The housing surrounds a robot's sweeping roller, leads dirt to the bin and lets the whole brush follow the floor. Datum: floor under the roller's axis, y back, z up.

- Roller Ø40 × 154 at z 20. It enters from below, with its bearing cap Ø15.6 at x −81. A gearbox boss Ø15.2 enters from outside at x 81.
- Gearbox against x 81.2, its screws at (y −10.5, z 49.4) and (18.3, 45.4); motor Ø27.7 at (5.2, 58.2), lying inboard.
- Chassis forks 4.4 wide at x ±(60.3 to 63.3), y −36, z 18. Swing 3.5° up, 1.5° down, stopped near y 30 by the deck at z 23, which is open within x ±36 for the air sleeve, and by a rib at z 14.8, x ±36.
- Flexible air sleeve, bore 56 × 12, at y 25, z 39.
- Clip-on guard below z 6.5, hooking at z 19, x ±73.
- Bay: x ±87, y −42 to 27, roof z 54, but open above for x 36 to 101, y −15 to 27; under the deck, free back to y 31.

Peak torque 0.14 N m; up to 36 N upward on the roller. 200,000 per year.

Air should pass close round the brush, so the tunnel has a radius of 21.5 mm, 1.5 mm more than the roller. Its wall is 2.2 mm. A throat of 56 × 12 mm leaves at the back, and the sleeve fits on its wall, which is 2 mm thick at the end.

Both end walls have slots 15.8 mm wide that open downward. Roller and bearing cap slide in there from below and the gearbox's boss from the side, and the guard closes them. A plate above the drive end carries the gearbox, with thicker pads behind its two screws.

Two arms reach forward to 4 mm trunnions, 36 mm ahead of the roller. They are 10.6 mm deep, as they carry the unit's weight and the push of obstacles. Behind, a flat tail 83 mm wide meets deck and rib as the swing's stops.

A 2.5 mm ledge runs along both sides for the guard's hooks and stiffens the long walls. ABS is sufficient and cheap. The mould needs one slide for the throat and one for the screw holes.

CAD program (CadQuery, mm):

```python
"""Brush housing, built about the floor under the roller's axis.

ROLLER_Y, FLOAT_PIVOT, THROAT_END_Y and TAIL count y from the robot's middle, 6 behind that axis.
"""

import math
import cadquery as cq

DRAFT = 0.6
SLOPE = math.tan(math.radians(DRAFT))
WALL = 2.2
COVE = WALL / 2
THIN_COVE = 0.8
SMALL_PILOT = 1.75
SHIFT = 0.3
PINION, CLUSTER_PINION = (0.5, 14), 12  # module and teeth; teeth
CLUSTERS = {"First gear": (0.5, 32, 0.6), "Second gear": (0.6, 36, 0.7), "Third gear": (0.7, 38, 0.8)}  # wheel's module and teeth, pinion's module
IDLER = (0.6, 24)
CASE_WALL = 2
BUSH = (8, 11, 3)
MOTOR_385 = dict(d=27.7, length=38, boss=10, shaft=2.3, pitch=16, screw=2.5)
ROLLER_TRAIN = dict(
    output=(0.6, 36),
    gears=("Idler gear", "First gear"),
    ways=(70, 110, 76),
    motor=MOTOR_385,
    lugs=((0, 205), (0, -25), (2, 170), (2, -6)),
)
ROLLER_Y = -6
ROLLER_D = 40
TUNNEL_R = 21.5
TUNNEL_HALF = 79
HOUSING_HALF = 81.2
SKIRT_Z = 6.5
FLOAT_PIVOT = (-42, 18)
TRUNNION_X = 60
LEDGE = (16.5, 19)
THROAT, THROAT_Z, THROAT_END_Y = (56, 12), 39, 19
TRAILING_ARM, TAIL = (14.4, 25), (41.5, 24)  # z of the arms' edges; half width and rear end of the tail


def polar(r, angle, about=(0, 0)):
    return about[0] + r * math.cos(math.radians(angle)), about[1] + r * math.sin(math.radians(angle))


def pad(x0, x1, y0, y1, z0, z1):
    """A block from z0 to z1, narrowing toward z1 by the draft."""
    w, d, h = x1 - x0, y1 - y0, abs(z1 - z0)
    lean = h * SLOPE
    return (
        cq.Workplane("XY")
        .wedge(w, h, d, lean, lean, w - lean, d - lean, centered=(True, False, True))
        .rotate((0, 0, 0), (1, 0, 0), 90 if z1 > z0 else -90)
        .translate(((x0 + x1) / 2, (y0 + y1) / 2, z0))
    )


def prism(x0, x1, y0, y1, z0, z1):
    return cq.Workplane("XY", origin=((x0 + x1) / 2, (y0 + y1) / 2, z0)).rect(x1 - x0, y1 - y0).extrude(z1 - z0)


def cove(u, v, way_u, way_v, half, r=COVE):
    """A fillet in the square corner at (u, v), which opens the given ways. Its back lies in the two walls."""
    at = lambda a, b: (u + way_u * (a - 0.02), v + way_v * b)
    return (
        cq.Workplane("YZ", origin=(-half, 0, 0))
        .moveTo(*at(r, -0.5))
        .lineTo(*at(-0.5, -0.5))
        .lineTo(*at(-0.5, r))
        .lineTo(*at(0, r))
        .threePointArc(at(*polar(r, 225, (r, r))), at(r, 0))
        .close()
        .extrude(2 * half)
    )


def tip_r(module, teeth, shift):
    return module * (teeth / 2 + 1 + shift)


def meshes(train):
    """From the output back to the motor: module, teeth of the driven wheel, teeth of its driver."""
    wheels = [train["output"]] + [IDLER if name == "Idler gear" else CLUSTERS[name][:2] for name in train["gears"]]
    drivers = [IDLER[1] if name == "Idler gear" else CLUSTER_PINION for name in train["gears"]] + [PINION[1]]
    return [(*wheel, driver) for wheel, driver in zip(wheels, drivers)]


def gear_axes(train):
    axes = [(0, 0)]
    for (module, driven, driver), way in zip(meshes(train), train["ways"]):
        axes.append(polar(module * (driven + driver) / 2, way, axes[-1]))
    return axes


def output_shift(train):
    return SHIFT if "Idler gear" in train["gears"] else -SHIFT


def case_circles(train):
    """The room that each gear and the motor's screws need."""
    shifts = [output_shift(train)] + [-SHIFT] * len(train["gears"])
    radii = [tip_r(module, teeth, shift) + 0.8 for (module, teeth, _), shift in zip(meshes(train), shifts)]
    return list(zip(gear_axes(train), radii + [train["motor"]["pitch"] / 2 + train["motor"]["screw"] + 0.7]))


def lugs(train):
    circles = case_circles(train)
    reach = lambda axis, way: max((cq.Vector(centre) - cq.Vector(axis)).dot(cq.Vector(polar(1, way))) + r for centre, r in circles)
    return [polar(reach(circles[k][0], way) + CASE_WALL + 0.8, way, circles[k][0]) for k, way in train["lugs"]]


ROLLER_Z = ROLLER_D / 2
END_SLOT = BUSH[1] + 4.8


def roller_mounts():
    """The two screws that pass through the gearbox into the housing's end."""
    return [(u, v + ROLLER_Z) for u, v in lugs(ROLLER_TRAIN)[2:]]


def arch(r, lean, z0, half):
    """A round-topped room about the roller's axis, its sides leaning out toward z0."""
    return (
        cq.Workplane("YZ", origin=(-half, 0, 0))
        .moveTo(-r - lean, z0)
        .lineTo(r + lean, z0)
        .lineTo(r, ROLLER_Z)
        .threePointArc((0, ROLLER_Z + r), (-r, ROLLER_Z))
        .close()
        .extrude(2 * half)
    )


def tunnel(by, z0):
    """The roller's room from z0 up, grown by a wall."""
    half = TUNNEL_HALF + by
    top = half - (50 - z0) * SLOPE
    ends = cq.Workplane("XZ").polyline([(-half, z0), (half, z0), (top, 50), (-top, 50)]).close().extrude(40, both=True)
    return arch(TUNNEL_R + by, (ROLLER_Z - z0) * SLOPE, z0, 100).intersect(ends)


def throat_section(by):
    return cq.Sketch().rect(THROAT[0] + 2 * by, THROAT[1] + 2 * by).vertices().fillet(3 + by)


def throat(by, y0, y1):
    """The throat grown by a wall at y0, narrowing toward y1 by the draft."""
    end = throat_section(by - abs(y1 - y0) * SLOPE).moved(cq.Location((0, 0, y0 - y1)))
    return (
        cq.Workplane("XZ", origin=(0, y0 - ROLLER_Y, THROAT_Z))
        .placeSketch(throat_section(by), end)
        .loft(ruled=True)
    )


(low, high), pivot_y, pivot_z = LEDGE, FLOAT_PIVOT[0] - ROLLER_Y, FLOAT_PIVOT[1]
outer = TUNNEL_R + WALL
mounts = roller_mounts()

housing = (
    tunnel(WALL, high)
    .union(pad(-HOUSING_HALF, HOUSING_HALF, -outer, outer, low, SKIRT_Z))
    .union(prism(-HOUSING_HALF, HOUSING_HALF, -outer - 0.9, outer + 0.9, low, high))  # ledge for the guard's hooks
)

# tail: its outer ends meet the deck on both sides of the sleeve's opening, and its underside meets the rib
tail = prism(-TAIL[0], TAIL[0], 0, TAIL[1] - ROLLER_Y, low, high).edges("|Z").fillet(2)
housing = (
    housing.union(tail)
    .union(cove(outer, low, 1, -1, TAIL[0]))
    .union(cove(outer, high, 1, 1, TAIL[0]))
    .union(cove(-outer, low, -1, -1, TRUNNION_X - 4, THIN_COVE))
    .union(cove(-outer, high, -1, 1, TRUNNION_X - 4, THIN_COVE))
)

# trailing arms, their gussets and trunnions
arm = prism(TRUNNION_X - 9, TRUNNION_X + 6, pivot_y + 6.5, -outer, low, high)
for edge in TRAILING_ARM:
    arm = arm.union(pad(TRUNNION_X - 3.5, TRUNNION_X - 0.2, pivot_y - 3.5, -TUNNEL_R, pivot_z, edge))
arm = arm.union(cq.Workplane("YZ", origin=(TRUNNION_X - 2, pivot_y, pivot_z)).circle(2).extrude(6.5))
housing = housing.union(arm).union(arm.mirror("YZ"))

# sleeve about the throat, its front blended into the top of the tunnel
front = -3
blend_y = front - COVE
blend_at = (blend_y, ROLLER_Z + math.sqrt((outer + COVE) ** 2 - blend_y**2))
blend_end = math.degrees(math.atan2(ROLLER_Z - blend_at[1], -blend_y))
sleeve_side = (
    cq.Workplane("YZ", origin=(-40, 0, 0))
    .moveTo(front, 50)
    .lineTo(front, blend_at[1])
    .threePointArc(polar(COVE, blend_end / 2, blend_at), polar(COVE, blend_end, blend_at))
    .lineTo(0, ROLLER_Z)
    .lineTo(30, ROLLER_Z)
    .lineTo(30, 50)
    .close()
    .extrude(80)
)
sleeve = throat(2.3 + 2 * SLOPE, ROLLER_Y + front - 2, THROAT_END_Y).intersect(sleeve_side)
housing = housing.union(sleeve)

# carries the gearbox
housing = housing.union(pad(HOUSING_HALF - 2.8, HOUSING_HALF, -outer + 0.3, outer - 0.3, high, max(z for _, z in mounts) + 3))
for u, z in mounts:
    housing = housing.union(pad(HOUSING_HALF - 6.8, HOUSING_HALF - 1, u - 2.5, u + 2.5, high, z + 2.6))

motor = gear_axes(ROLLER_TRAIN)[-1]
housing = housing.cut(
    cq.Workplane("YZ", origin=(70, motor[0], motor[1] + ROLLER_Z)).circle((MOTOR_385["d"] + 1) / 2).extrude(20)
)

room = tunnel(0, SKIRT_Z).faces("<X or >X").edges("not <Z").fillet(COVE)
bore = throat(0, THROAT_END_Y, ROLLER_Y - 1).faces("<Y").edges().fillet(COVE)
end_slot = arch(END_SLOT / 2, 0.2, 0, 90)
pilots = cq.Workplane("YZ", origin=(70, 0, 0)).pushPoints(mounts).circle(SMALL_PILOT / 2).extrude(20)
housing = housing.cut(room).cut(bore).cut(end_slot).cut(pilots)

result = housing
```
